- Bears the heads of the screws that hold a drone motor, on the underside of the arm's tip.
- The arm is 25 mm wide and flat underneath. Measure from the motor axis, x outward along the arm.
- Four M4 cap screws, heads 7 mm across, at x = ±10.6 and 10.6 mm either side of the centreline. They stay tight through vibration and carry 50 N of thrust between them. They're put in from below.
- An M3 bolt comes through at x = −36.5 and takes its nut here.
- Upright plates 2.5 mm thick stand against both sides of the arm. Each has a slot 2.4 mm high, with 15 mm of straight length centred at x = 7, just under the arm. Their inner faces are recessed where the screws pass, 0.4 mm deep for the shanks and 1.8 mm for the heads, open downward.
- At this height a foot starts at x = 45.
- 2,000 a year; outdoors.

Screws that must stay tight need a seat that doesn't creep, which rules out plastic laminate. I use 2 mm 6061-T6, cut by laser, tumbled and anodised. That thickness leaves 0.2 mm above and below in the slots.

The plate is 61.5 mm long, from behind the M3 bolt to x = 19, and 24.8 mm wide to pass between the uprights. One 15 mm tab on each side reaches through to their outer faces, with reliefs at its roots.

The screws sit so wide that a 4.4 mm hole runs past the strip's edge. At the outer pair the tabs supply the missing metal, so those are closed holes. At the inner pair there is no tab, so I open the holes sideways into slots instead of leaving a thin broken rim. The M3 bolt has a 3.2 mm hole.

CAD program (OpenSCAD, mm):

```openscad
// Lower tip plate. The washer plate under the heads of the motor screws.

$fn = 96;

SIDE_T = 2.5;  // the upright plates
THIN_T = 2;  // this plate
M3_CLEAR = 3.2;
M4_LOOSE = 4.4;
TAB_PLAY = 0.1;  // between each long edge of the strip and the upright beside it
TAB_LEAD = 0.4;  // lead-in chamfer on a tab's corners
RELIEF_D = 2.2;  // relief at each side of a tab's root
TUBE = 25;
MOTOR_PCD = 30;
MOTOR_SCREW = MOTOR_PCD / 2 * cos(45);
TIP_PLATE_START = -42.5;
LOWER_PLATE_END = 19;
TIP_PLATE_CORNER = 1;
TIP_PLATE_W = TUBE - 2 * TAB_PLAY;
TIP_BOLT_X = -36.5;
LOWER_TAB = [7, 15];  // centre and length along X

SIDES = [-1, 1];

// Two tabs that stand out from the edges of a strip along X.
module tab_pair(x, length, width, reach) {
    full = width + 2 * reach;
    translate([x, 0])
        hull() {
            square([length - 2 * TAB_LEAD, full], center = true);
            square([length, full - 2 * TAB_LEAD], center = true);
        }
}

// Half-round reliefs at the roots of such tabs, so that the shoulders seat.
module tab_reliefs(x, length, width) {
    for (end = SIDES, side = SIDES)
        translate([x + end * (length + RELIEF_D) / 2, side * width / 2])
            circle(d = RELIEF_D);
}

module strip() {
    translate([TIP_PLATE_START, -TIP_PLATE_W / 2])
        offset(r = TIP_PLATE_CORNER)
            offset(delta = -TIP_PLATE_CORNER)
                square([LOWER_PLATE_END - TIP_PLATE_START, TIP_PLATE_W]);
}

// Slot for a motor screw, open at the long edge of the strip.
module screw_slot(side) {
    hull()
        for (y = [MOTOR_SCREW, TUBE - MOTOR_SCREW])
            translate([-MOTOR_SCREW, side * y])
                circle(d = M4_LOOSE);
}

linear_extrude(height = THIN_T)
    difference() {
        union() {
            strip();
            tab_pair(LOWER_TAB[0], LOWER_TAB[1], TIP_PLATE_W, SIDE_T + TAB_PLAY);
        }
        tab_reliefs(LOWER_TAB[0], LOWER_TAB[1], TIP_PLATE_W);
        for (side = SIDES) {
            screw_slot(side);
            translate([MOTOR_SCREW, side * MOTOR_SCREW])
                circle(d = M4_LOOSE);
        }
        translate([TIP_BOLT_X, 0])
            circle(d = M3_CLEAR);
    }
```
